- The short edge of a welded deck frame, 1219 wide, that tilts and heaves with a cockpit on it.
- Datum: the deck's centre line and its top surface. A 5 thick steel skin is stitch-welded over the frame.
- Side members meet it square at both ends. They will be cut from the section you choose, and have no vents.
- Two stringers, 50 wide and 40 high, butt on its inner face at y ±190, their tops against the skin. They carry the edge.
- Worst load: someone steps on a corner while boarding, 1.5 kN.
- Every kilogram here has to be moved by the drives.
- All tube joints are welded all round. Indoors, 40 a year.

The edge only has to carry a boarding step, so I keep it light: 50 × 40 tube with a 3 mm wall, in S235. At 40 mm high it is flush with the stringers above and below.

From stringer to corner the rail overhangs about 395 mm. If the side member gave no help, 1.5 kN would bend it to 1,500 × 395 / 5,900 mm³ = 100 MPa, against a yield of 235 MPa. A heavier wall would only add moving mass.

It is sawn to 1219 mm with a 45° mitre at each end, so no open tube shows at the deck's corners. The mitres also connect its inside to the side members. One 4 mm hole in the middle of the upper wall therefore vents this rail and the side members during welding. It ends up under the skin, out of sight, where the stitched seam still lets air past.

The part in build123d (millimetres):

```python
"""Deck end rail, drawn about its own middle: x is the brief's y, the deck's outer edge is at -y, and the deck's top surface lies at z = 25."""

from build123d import *

BASE_L, BASE_W = 1524, 914
NOTCH_W = 304
BASE_TUBE = (50, 70, 4, 6)  # wide, high, wall, corner radius
TUBE_W = BASE_TUBE[0]
CROSS_X = (-545, -165, 215)  # cross members
LEG_CROSS_X = 445
CROSS_L = BASE_W - 2 * TUBE_W
BEARER_L = CROSS_X[1] - CROSS_X[0] - TUBE_W
LEG_W = (BASE_W - NOTCH_W) / 2
NOTCH_RAIL_L = BASE_L / 2 - LEG_CROSS_X + TUBE_W / 2
VENT_D = 4  # vents of closed tubes
DECK_L = 1600
DECK_W = 1219
DECK_TUBE = (50, 40, 3, 4)  # wide, high, wall, corner radius
RIB_TUBE = (*DECK_TUBE[:2], 5, 6)  # ribs and stringers: the payload's bolts, the joint pad and the lugs bear on its heavier wall
STRINGER_Y = 190
OUTER_RIB_L = DECK_W / 2 - 1.5 * TUBE_W - STRINGER_Y
INNER_RIB_L = 2 * STRINGER_Y - TUBE_W
OUTER_RIB_Y = STRINGER_Y + (TUBE_W + OUTER_RIB_L) / 2
PAYLOAD_BOLT, PAYLOAD_BOLT_Y = 12, (300, 500)  # eight bolts pass through skin and outer ribs; more holes are drilled to order
CLEAR = {3: 3.4, 4: 4.5, 5: 5.5, 6: 6.6, 8: 9, 10: 11, 12: 13.5}
CUT = Mode.SUBTRACT


def round_z(d, z0, z1, x=0, y=0, mode=Mode.ADD):
    with Locations((x, y, (z0 + z1) / 2)):
        Cylinder(d / 2, abs(z1 - z0), mode=mode)


def outline(points, plane=Plane.XY, radius=0):
    """A sketch of one polygon, with its corners rounded."""
    with BuildSketch(plane) as sketch:
        with BuildLine():
            Polyline(*points, close=True)
        make_face()
        if radius:
            fillet(sketch.vertices(), radius)
    return sketch.sketch


def frame_tube(section, length, mitres=(), holes=()):
    """A box section along x. Mitred ends (-1, 1) leave the -y side longest; holes are (x, diameter, wall: -1 below, 1 above)."""
    wide, high, wall, radius = section
    with BuildPart() as tube:
        with BuildSketch(Plane.YZ):
            RectangleRounded(wide, high, radius)
            RectangleRounded(wide - 2 * wall, high - 2 * wall, radius - wall, mode=CUT)
        extrude(amount=length / 2, both=True)
        for end in mitres:
            corner = [(end * (length / 2 + 1), -wide / 2 - 1), (end * (length / 2 + 1), wide / 2 + 1), (end * (length / 2 - wide - 1), wide / 2 + 1)]
            extrude(outline(corner), amount=high, both=True, mode=CUT)
        for x, d, side in holes:
            round_z(d, 0, side * high, x, mode=CUT)
    return tube.part


BASE_VENT, DECK_VENT = [(0, VENT_D, -1)], [(0, VENT_D, 1)]
TUBES = {
    "base_side_rail": (BASE_TUBE, BASE_L, (-1, 1), ()),
    "base_end_rail": (BASE_TUBE, BASE_W, (-1, 1), BASE_VENT),
    "leg_end": (BASE_TUBE, LEG_W, (-1, 1), ()),
    "notch_rail": (BASE_TUBE, NOTCH_RAIL_L, (1,), ()),
    "cross_member": (BASE_TUBE, CROSS_L, (), BASE_VENT),
    "leg_cross_member": (BASE_TUBE, LEG_W - 2 * TUBE_W, (), BASE_VENT),
    "bearer": (BASE_TUBE, BEARER_L, (), BASE_VENT),
    "deck_side_rail": (DECK_TUBE, DECK_L, (-1, 1), ()),
    "deck_end_rail": (DECK_TUBE, DECK_W, (-1, 1), DECK_VENT),
    "stringer": (RIB_TUBE, DECK_L - 2 * TUBE_W, (), DECK_VENT),
    "outer_rib": (RIB_TUBE, OUTER_RIB_L, (), [(y - OUTER_RIB_Y, CLEAR[PAYLOAD_BOLT], side) for y in PAYLOAD_BOLT_Y for side in (-1, 1)]),
    "inner_rib": (RIB_TUBE, INNER_RIB_L, (), DECK_VENT),
}

result = frame_tube(*TUBES['deck_end_rail'])
```
